This part passes a servo's torque to the hollow shaft that tilts a blimp drone's propeller. Measure from the outer face of the shaft's bearing, z toward the servo, in mm. Seen from the servo, +y lies a quarter turn clockwise from +x, so these axes are left-handed.

- Shaft: 6061-T6 aluminium, 11.97 diameter, 8.5 bore, ending at z 12. A slot 2.05 wide and 3 long pierces its +y wall at z 6.5.
- Bearing: the inner ring is 14.9 across and may be touched; the outer ring may not.
- Drive disc: acetal, 20 across, face at z 29, with a slot 6 wide and 4 deep along y. It must slide in the slot and float 0.5 endways.
- Three 3.5 mm motor leads leave the shaft's bore in a sleeve that ends at z 13, and turn out toward +x. They end in crimp contacts that snap in and out of a plug. The part must go on and off past them. A rubber grommet, 1 thick, is bonded in the part where they turn out, and must leave 8 for their bundle of 7.6.
- Torque: 2.9 N m peak, both ways, without slip.
- Clear radius: 20. Needed: 48 a year.

Slip or backlash here would show as a wandering propeller, so the coupling both clamps and keys. It is turned from 6061 aluminium, then milled.

A 26 mm collar surrounds the shaft's end. A 1.6 mm slit and an M3 pinch screw close it. A dog-point set screw stands in the shaft's slot and fixes the angle. If the clamp ever slipped, the dog would take 2.9 N m / 5.25 mm = 552 N, at the middle of the shaft's wall, on 2 × 1.5 mm, or 184 MPa. A steel screw bears that, and so does the softer wall, whose 6061-T6 yields at about 276 MPa.

Toward the disc the body narrows to 20 mm and ends in two dogs, 5.94 mm wide. Each presses on the acetal with 181 N over 4 × 3.5 mm, about 13 MPa. A 10 mm side slot for the leads and their grommet starts at the sleeve's end and is open toward the dogs. The collar's slit is too narrow for the wires, so their contacts are first taken out of the plug; then the wires are laid straight through the bore, and the part slides over them. A 14.5 mm land touches only the bearing's inner ring.

CAD program (build123d, mm):

```python
"""Coupling. Clamped on the shaft, against the bearing's inner ring; its dogs lie along y, below the origin, which is 28.5 mm from the bearing's outer face. Here z runs toward the bearing, against the brief's z; x and y are the brief's. The slit runs on into the wires' slot."""

from build123d import *

SERVO_RIB = -274
THIN_RIB = 8
CLEAR = 3.2
TUBE_FROM = -222
BEARING_BORE = 12
BEARING_LAND = 14.5
SPLINE_FOOT = 11
SERVO_AT = SERVO_RIB - THIN_RIB / 2
COUPLING_D, DOG_WIDE, DOG_HIGH, DOG_PLAY, DOG_FLOAT = 20, 6, 4, 0.06, 0.5  # an Oldham coupling: it takes 1 mm of offset and 1 mm of end float off the servo
SERVO_HUB_AT = SERVO_AT + SPLINE_FOOT
SERVO_HUB = 4.5
DISC_THICK = 11
DISC_AT = SERVO_HUB_AT + SERVO_HUB + DOG_FLOAT
COUPLING_AT = DISC_AT + DISC_THICK + DOG_FLOAT
COUPLING_LONG = TUBE_FROM - COUPLING_AT
WIRE_SLOT = (10.5, 10)  # the centre of its round end, its width
CLAMP_R = 13
CLAMP_SLIT = 1.6
COUPLING_COLLAR = 11
PINCH_AT = 9
PINCH_SEAT = 5
PINCH_ROOM = 6.2
COUPLING_SCREW = -228.5
SET_SCREW = 3
BRACKET_BLOCK = 12
X = Vector(1, 0, 0)
Y = Vector(0, 1, 0)
UP = (Align.CENTER, Align.CENTER, Align.MIN)
DOWN = (Align.CENTER, Align.CENTER, Align.MAX)
CUT = Mode.SUBTRACT


def half_section(points):
    """A turned piece's section, (radius, z), ready to revolve about z."""
    with BuildSketch(Plane.XZ) as outline:
        with BuildLine():
            Polyline(*points, close=True)
        make_face()
    return outline.sketch


LEAD_IN = 0.4


def pinch_notch(side):
    """Room for the pinch screw's head, open to the outside."""
    with BuildSketch() as notch:
        with Locations((side * (PINCH_AT + CLAMP_R / 2), 0)):
            SlotCenterToCenter(CLAMP_R, PINCH_ROOM)
    return notch.sketch


def clamp_cuts(side, z):
    """What makes a hub a clamp: the slit toward side x, the pinch screw's way across it, and the set screw's thread."""
    seat = Plane((0, PINCH_SEAT, z), x_dir=X, z_dir=Y)
    with BuildPart() as cuts:
        with Locations((side * CLAMP_R, 0, z)):
            Box(2 * CLAMP_R, CLAMP_SLIT, 2 * BRACKET_BLOCK)
        extrude(seat * pinch_notch(side), amount=CLAMP_R)
        with Locations(seat), Locations((side * PINCH_AT, 0)):
            Cylinder(CLEAR / 2, PINCH_SEAT, align=DOWN)
            Cylinder(1.5, PINCH_SEAT + CLAMP_R, align=DOWN)
        with Locations(seat.offset(-PINCH_SEAT)):
            Cylinder(SET_SCREW / 2, CLAMP_R, align=UP)
    return cuts.part


def wire_slot(grow=0):
    """Open toward the dogs, so that the motor's leads, once unplugged, can be laid straight and the coupling slid over them; y lies along the shaft."""
    end, width = WIRE_SLOT
    with BuildSketch() as slot:
        with Locations((0, end - COUPLING_D / 2)):
            SlotCenterToCenter(COUPLING_D, width + 2 * grow, rotation=90)
    return slot.sketch


r, top, seat = COUPLING_D / 2, COUPLING_LONG, BEARING_BORE / 2
collar = top - 1 - COUPLING_COLLAR
with BuildPart() as coupling:
    revolve(half_section([(seat, -DOG_HIGH), (r - LEAD_IN, -DOG_HIGH), (r, LEAD_IN - DOG_HIGH), (r, collar), (CLAMP_R - LEAD_IN, collar), (CLAMP_R, collar + LEAD_IN), (CLAMP_R, top - 1 - LEAD_IN), (CLAMP_R - LEAD_IN, top - 1),
                          (BEARING_LAND / 2, top - 1), (BEARING_LAND / 2, top), (seat + LEAD_IN, top), (seat, top - LEAD_IN)]), Axis.Z)
    with Locations(*[(side * (DOG_WIDE - DOG_PLAY + COUPLING_D) / 2, 0) for side in (1, -1)]):
        Box(COUPLING_D, 2 * COUPLING_D, DOG_HIGH, align=DOWN, mode=CUT)
    extrude(Plane.YZ * wire_slot(), amount=r, mode=CUT)
    add(clamp_cuts(1, COUPLING_SCREW - COUPLING_AT), mode=CUT)

result = coupling.part
```
